Needed: a seal between a motor's housing and the hollow cast block that carries its power socket. It keeps out hosed water and oil mist at up to 90 °C.

Positions are from the centre of the block's foot, x across the motor and y toward its rear. The foot is 42.4 × 40.4 mm with 2 mm corner chamfers. It has four round feet, 6.6 mm across and 0.8 mm high, at x ±12.5, y ±5. They stand on the housing, with the fixing screws inside them.

The block's floor is open from x −8.5 to 8.5 and y −8.5 to 15. Below, the housing has a 16 × 10 mm lead slot centred at y 10, and a bare earth seat from y −8.5 to 13.5. A pin hole, 4 mm across at y −16, also leads into the motor and must be sealed. 10,000 a year.

Oil rules out natural rubber, so the gasket is NBR. It is flat, so a steel-rule die cuts it from sheet. The sheet is 1 mm thick; the block's feet stop at 0.8 mm and squeeze it by a fifth, however hard the screws are tightened.

One opening, 32.2 mm wide, takes in all four feet with 0.3 mm to spare. The screws then lie inside the seal and need no holes of their own. It runs from y −10.5 to 15, clear of the earth seat and level with the end of the lead slot.

That leaves a band 4.9 mm wide at the sides and 5 mm at the rear. At the front it is 9.5 mm, which covers the pin hole with 2 mm of rubber on its outer side. The outline follows the block's foot, 0.2 mm inside it.

CAD program (CadQuery, mm):

```python
"""Riser gasket."""

import cadquery as cq

RISER, RISER_CORNER = (42, 40, 22.2), 2
RISER_SCREWS = (25, 10)
RISER_WINDOW = (-8.5, 8.5, -8.5, 15)
RISER_SEAT_D = 6.6
GASKET_SHEET = 1

inside = (RISER_SCREWS[0] + RISER_SEAT_D) / 2 + 0.3
y0, y1 = RISER_WINDOW[2] - 2, RISER_WINDOW[3]

window = (
    cq.Workplane("XY", origin=(0, y0, 0))
    .box(2 * inside, y1 - y0, GASKET_SHEET, centered=(True, False, False))
    .edges("|Z")
    .fillet(3)
)

gasket = (
    cq.Workplane("XY")
    .box(RISER[0], RISER[1], GASKET_SHEET, centered=(True, True, False))
    .edges("|Z")
    .chamfer(RISER_CORNER)
    .edges("|Z")
    .fillet(1)
    .cut(window)
)

result = gasket
```
